A status light on a circuit board has to show at the back of a desk gadget, through a 2 mm hole in a cover 1.6 mm thick. Taking the hole's axis and the cover's inner face as datum, the board's edge stands 1.7 mm inside, its top 0.7 mm below the axis. A power slider moves beneath: it comes up to 1.6 mm below the axis, and from 0.9 mm below, its heels come within 1.35 mm of the axis on either side. The piece must not push out when touched or fall inwards. It carries no other load, and 45,000 are needed each year.

Clear polycarbonate carries the light and can be injection moulded as one small stepped pin. The stem is 1.8 mm in diameter, which leaves 0.1 mm all round for a drop of UV glue. It is 1.6 mm long, so it ends flush with the cover, and a 0.3 mm chamfer leads it into the hole.

A 2.6 mm flange stops it from passing outwards, and its 1.3 mm radius keeps clear of the slider. The flange is 1.3 mm thick: it brings the inner face close to the light and still leaves 0.4 mm to the board's edge. Parting and gate go at the side of the flange, so both end faces stay polished.

CAD program (CadQuery, mm):

```python
"""Light guide. Bonded into the cover up to its flange, at z = 0; it carries the status light out"""

import cadquery as cq

DRAFT = 0.5  # degrees; the flange narrows away from the cover
PLAY, LEAD_IN = 0.1, 0.3  # room on each side of a seated piece, and the chamfer that guides it in
COVER_T = 1.6
GUIDE_D, GUIDE_FLANGE_D, GUIDE_FLANGE_T = 2, 2.6, 1.3  # light guide

guide = (
    cq.Workplane("XY")
    .circle(GUIDE_D / 2 - PLAY)
    .extrude(-COVER_T)
    .faces("<Z")
    .edges()
    .chamfer(LEAD_IN)
)
flange = cq.Workplane("XY").circle(GUIDE_FLANGE_D / 2).extrude(GUIDE_FLANGE_T, taper=DRAFT)

result = guide.union(flange)
```
